This is the low-voltage winding of one phase in a 400 kVA oil-filled transformer; 900 are needed a year.

- Output 231 V at 577 A, 50 Hz. The core induces 9.62 V in each turn.
- It is wound on a rectangular former, 460 mm high. With the first turn's bar and a matching spacer on its short ends, this measures 372 x 128 mm outside, with 7 mm corners. Keep 10 mm free at top and bottom for insulation. An 8 mm web across the former's middle, over its full height, props its long sides against each other.
- On the long sides, which pass through the core's windows, a barrier tube stands 24 mm from the former, and 4 mm of that must stay open for oil.
- The short ends lie outside the windows and may grow by a few millimetres more.
- Copper bars are welded to its first and last turn over the conductor's full height.
- Loss at most 650 W when hot.
- A short circuit drives 14.4 kA for 2 s, with a peak of 30 kA that presses the winding onto its former.

231 / 9.62 gives 24 turns. At 577 A a round or flat wire would need many strands, so each turn is one copper foil as high as the winding, 440 x 0.75 mm. That is 330 mm2 and 1.75 A/mm2.

The foil takes 24 x 0.75 = 18 mm of the 20 mm build, and resin paper between the turns takes the rest. The paper bonds the turns into one block, wound tight on the former. In a short circuit, 24 x 30 kA over 440 mm of height make a field of 2.06 T, which presses the long sides inward with 1.7 MPa. The former's web props each in its middle, and the block itself must bridge the 175 mm on either side. That shears the paper's bond by up to 11 MPa, and a bonded sample must first show that it bears this when hot.

The mean turn is 1.06 m, so the hot winding has about 1.65 milliohms and loses 550 W. To let that heat out, the turns after the twelfth pass over a 4 mm oil duct at each short end. The long sides stay solid, since room there is scarce. The outside is therefore 420 x 168 mm. In a 2 s fault the copper warms by only about 25 K.

The part in CadQuery (millimetres):

```python
"""LV winding. Its lower edge lies on z = 0, 10 mm above the former's."""

import cadquery as cq

RIBBON_W = 170
ROW_GAP = 10
BUILD = 55
BAND_T = 1
LEG = BUILD + BAND_T
CORE_X = RIBBON_W + ROW_GAP / 2
FOIL_H = 440
BOBBIN_PLAY, BOBBIN_T, LV_BUILD, DUCT = 3, 4, 20, 4  # with these the whole transformer has 4.3% impedance and 4.4 kW load loss
BAR_T = 4
EYE_X, EYE_Y, EYE_R = CORE_X + BOBBIN_PLAY + BOBBIN_T + BAR_T, LEG + BAND_T + BOBBIN_PLAY + BOBBIN_T, 7  # inside of the LV winding
start = 0
build = LV_BUILD
height = FOIL_H
half_x = EYE_X

half = start + build / 2


def rounded_block(half_width, half_depth, radius):
    return (
        cq.Workplane("XY")
        .rect(2 * half_width, 2 * half_depth)
        .extrude(height)
        .edges("|Z")
        .fillet(radius)
    )


winding = rounded_block(
    half_x + start + build + DUCT, EYE_Y + start + build, EYE_R + start + build
).cut(rounded_block(half_x + start, EYE_Y + start, EYE_R + start))

ducts = (
    rounded_block(half_x + half + DUCT, EYE_Y + half, EYE_R + half)
    .cut(rounded_block(half_x + half, EYE_Y + half, EYE_R + half))
    .intersect(
        cq.Workplane("XY")
        .rect(2 * (half_x + start + build + DUCT), 2 * (EYE_Y + half - DUCT))
        .extrude(height)
    )
)

result = winding.cut(ducts)
```
